We need the top end of a throwaway pipette, 5,000,000 a year. It links the measuring tube to a hand-held suction controller and houses a filter.

Datum: the tube's upper end, cut square, 13.2 mm bore and 15.0 mm outside, in clear polystyrene. Up to 40 mm is free above it.

The controller's silicone nose tapers inside from 9.3 to 4.3 mm over 22 mm. It seals on a round 8.0 mm end, pushed 15 mm in with up to 25 N.

The filter is a soft fibre plug, 6.3 mm across and 14 mm long. It works when squeezed by 10 to 15%, goes in from the top by machine, and must never drop into the tube.

The joint to the tube holds 2.5 kPa of suction without glue. The nose carries the whole pipette, whose far end, 282 mm below the datum, takes 1 N sideways.

The nose seals on the stem, so the stem must be round and free of seams. I mould the piece in polystyrene, which welds to the tube, and let one mould half form the whole stem. It is 8.0 mm at the end and drafts to 8.4 mm at the root. Its 22 mm leave 7 mm clear of the nose.

Inside, a rib with a 4.8 mm opening stops the plug. Above it the bore grows from 5.4 to 5.7 mm, which squeezes the plug by 10 to 14%. A lead-in 6.9 mm wide guides it in. Core pins from both ends meet at the rib.

The side load is the hard one: 7 MPa where the nose starts to grip (299 N mm / 42 mm³). A 1 mm radius eases the stem's root, but this needs a test.

A tapered spigot centres the piece, and a 0.3 mm ridge melts to seal it.

The model, in build123d:

```python
"""Mouthpiece. Spigot, shoulder and stem, with the seam on z = 0."""

from math import radians, tan
from build123d import *

WALL = 1.5  # of the collar and shoulder
TAPER = 2 * tan(radians(0.5))  # the piece's draft, on the diameter
BARREL_D = 15
BARREL_WALL = 0.9
BORE = BARREL_D - 2 * BARREL_WALL
SPIGOT_L = 1.2
SPIGOT_END_D = BORE - 0.2  # it fills the bore at its root
SPIGOT_BORE = BARREL_D - 2 * WALL
LIP_D, SLOPE_L = SPIGOT_END_D - 0.3, 0.35
RIDGE_H, RIDGE_W, CREST_W = 0.3, 0.6, 0.1
RIDGE_D = BARREL_D - BARREL_WALL
MOUTH_L = 27
STEM_L = 22
STEM_D = 8  # serological pipette mouth end, for the 9.3 to 4.3 rubber nose of a controller; at the end that seals
STEM_END_R = 0.3
STEM_ROOT_R = 1  # the neck that carries a side load on the tip
SHOULDER_R = 2.2
THROAT_R = 1.5
STEM_BORE = 5.4
LEAD_IN_W, LEAD_IN_L = 0.6, 1.5  # guides the plug in
RIB_BORE, RIB_L, RIB_FLANK, RIB_TOP = 4.8, 0.9, 0.3, 9  # an inward rib stops the plug
SHOULDER_Z = MOUTH_L - STEM_L


def half_section(*corners):
    """The outline of a round piece, from its corners as (diameter, height)."""
    Polygon(*[(d / 2, z) for d, z in corners], align=None)


def round_corner(section, d, z, radius):
    fillet(section.vertices().sort_by_distance((d / 2, z, 0))[0], radius)


def ridge(seam, way):
    """Corners of an energy director, from the outside in."""
    crest = seam + way * RIDGE_H
    return [(RIDGE_D + RIDGE_W, seam), (RIDGE_D + CREST_W, crest), (RIDGE_D - CREST_W, crest), (RIDGE_D - RIDGE_W, seam)]


def joint(seam, way, collar_l):
    """Corners of a joint, from the collar's edge at the seam over ridge, spigot and lip to the bore."""
    lip = seam + way * SPIGOT_L
    return [(BARREL_D - TAPER * collar_l, seam), *ridge(seam, way),
            (BORE, seam), (SPIGOT_END_D, lip), (LIP_D, lip), (SPIGOT_BORE, lip - way * SLOPE_L)]


ceiling, rib_foot, mouth = SHOULDER_Z - WALL, RIB_TOP - RIB_L, MOUTH_L - LEAD_IN_L
ceiling_d = SPIGOT_BORE - TAPER * (SPIGOT_L - SLOPE_L + ceiling)
throat_d = STEM_BORE + TAPER * (rib_foot - ceiling)
mouth_d = STEM_BORE + TAPER * (mouth - RIB_TOP)
root_d = STEM_D + TAPER * STEM_L
with BuildPart() as mouthpiece:
    with BuildSketch(Plane.XZ) as section:
        half_section(
            *reversed(joint(0, -1, SHOULDER_Z)),
            (BARREL_D, SHOULDER_Z), (root_d, SHOULDER_Z), (STEM_D, MOUTH_L),
            (mouth_d + 2 * LEAD_IN_W, MOUTH_L), (mouth_d, mouth),
            (STEM_BORE, RIB_TOP), (RIB_BORE, RIB_TOP - RIB_FLANK), (RIB_BORE, rib_foot + RIB_FLANK), (STEM_BORE, rib_foot),
            (throat_d, ceiling), (ceiling_d, ceiling))
        round_corner(section, BARREL_D, SHOULDER_Z, SHOULDER_R)
        round_corner(section, ceiling_d, ceiling, SHOULDER_R - WALL)
        round_corner(section, root_d, SHOULDER_Z, STEM_ROOT_R)
        round_corner(section, throat_d, ceiling, THROAT_R)
        round_corner(section, STEM_D, MOUTH_L, STEM_END_R)
    revolve(axis=Axis.Z)

result = mouthpiece.part
```
